Inside a rotating table something has to stand still: this part clamps the main bearing's inner ring to the housing below, and carries a post for a handling slide.

Datum: the bearing axis and the top of the inner ring. The ring has a 90 mm bore, is 148 mm across and 25 thick, with twelve 9 mm holes on a 112 mm circle. Below them are M8 threads. The turning outer ring begins right beside the inner one. Above, a turning flange with a 156 mm bore surrounds the part.

The post's foot rests at +22 mm and is screwed down with four M6 at (±22, ±30). Lines pass along the axis in a 40 mm bundle. The slide can push sideways with 245 N, 162 mm above the foot's seat. Ten a year, beside an oil-filled drive.

Everything round this part shares one axis, so it is a turned disc of C45. It is 22 mm high and 146 mm across: 1 mm a side inside the edge of the inner ring, so it can't touch the turning ring, and 5 mm clear of the flange. A spigot of 89.96 mm enters the bearing's bore by 6 mm and centres it.

Twelve M8 screws go through the disc and ring. Their heads are sunk 9 mm, because the post's foot needs a flat top.

The slide's push gives 245 x 162 = 40 N m. Across the 44 mm between the M6 pairs, that is 450 N a screw, about 22 MPa. Their threads, 12 mm deep, lie between the bore and the sunk heads. A 56 mm bore leaves 8 mm all round the lines, and its top edge has a 1 mm chamfer. The part is blackened against rust.

The part in build123d (millimetres):

```python
"""Fixed centre."""

import math
from build123d import *

DOWN = (0, 0, -1)
BASED = (Align.CENTER, Align.CENTER, Align.MIN)


def grid(xs, ys):
    return [(x, y) for x in xs for y in ys]


def corners(x, y):
    return grid((-x, x), (-y, y))


def polar(radius, angle):
    return radius * math.cos(math.radians(angle)), radius * math.sin(math.radians(angle))


def bolt_circle(diameter, count, start=0):
    return [polar(diameter / 2, start + 360 * k / count) for k in range(count)]


def at_z(z, points):
    return [(x, y, z) for x, y in points]


PITCH = {3: 0.5, 4: 0.7, 5: 0.8, 6: 1, 8: 1.25, 10: 1.5, 12: 1.75, 16: 2}
CLEARANCE = {3: 3.4, 4: 4.5, 5: 5.5, 6: 6.6, 8: 9, 10: 11, 12: 13.5, 16: 17.5}
COUNTERBORE = {3: 6.5, 4: 8, 5: 10, 6: 11, 8: 15, 10: 18, 12: 20, 16: 26}
DRILL_POINT = 118
TUBE = 50
FRAME_TOP = 795
PAD_T = 12
BASE_PLATE_T = 11
BASE_SHIMS = 4  # shims under the drive's base plate
DIAL_TOP = 1000
INDEXER_Z = FRAME_TOP - TUBE + PAD_T + BASE_SHIMS + BASE_PLATE_T
RING_BORE = 90
RING_T = 25
RING_Z = 171
INNER_SCREWS = bolt_circle(112, 12)
POST_FOOT_Z = (-10, 5)
POST_FOOT_SCREWS = corners(22, 30)


def toward(point, way):
    return Plane(origin=point, z_dir=way).location


def rounds(points, way, diameter, length, mode=Mode.ADD):
    with Locations(*[toward(p, way) for p in points]):
        Cylinder(diameter / 2, length, align=BASED, mode=mode)


def holes(points, way, diameter, depth):
    rounds(points, way, diameter, depth, Mode.SUBTRACT)


def drilled(points, way, diameter, depth):
    """Blind holes that end in the drill's point."""
    holes(points, way, diameter, depth)
    with Locations(*[toward(Vector(p) + Vector(way) * depth, way) for p in points]):
        Cone(diameter / 2, 0, diameter / 2 / math.tan(math.radians(DRILL_POINT / 2)), align=BASED, mode=Mode.SUBTRACT)


def tapped(points, way, size, depth):
    """Blind threads, drilled three pitches deeper."""
    drilled(points, way, round(size - PITCH[size], 1), depth + 3 * PITCH[size])
    holes(points, way, size, depth)


def counterbored(points, way, size, through, sink=None):
    holes(points, way, CLEARANCE[size], through)
    holes(points, way, COUNTERBORE[size], sink or size + 1)


def outline(points, plane=Plane.XY):
    """A polygon; a third number rounds that corner."""
    with BuildSketch() as sketch:
        with BuildLine():
            Polyline(*[p[:2] for p in points], close=True)
        make_face()
        for x, y, radius in (p for p in points if len(p) > 2):
            fillet(sketch.vertices().sort_by_distance((x, y, 0))[0], radius)
    return plane * sketch.sketch


def turned(profile, mode=Mode.ADD):
    """Revolves (diameter, z) points about Z."""
    revolve(outline([(d / 2, z, *radius) for d, z, *radius in profile], Plane.XZ), Axis.Z, mode=mode)


CENTRE_H = DIAL_TOP + POST_FOOT_Z[0] - INDEXER_Z - RING_Z - RING_T
CENTRE_PROFILE = [(56, -6), (RING_BORE - 1, -6), (RING_BORE - 0.04, -5.5), (RING_BORE - 0.04, 0), (146, 0), (146, CENTRE_H - 1), (144, CENTRE_H), (58, CENTRE_H), (56, CENTRE_H - 1)]

with BuildPart() as part:
    turned(CENTRE_PROFILE)
    counterbored(at_z(CENTRE_H, INNER_SCREWS), DOWN, 8, CENTRE_H)
    tapped(at_z(CENTRE_H, POST_FOOT_SCREWS), DOWN, 6, 12)

result = part.part
```
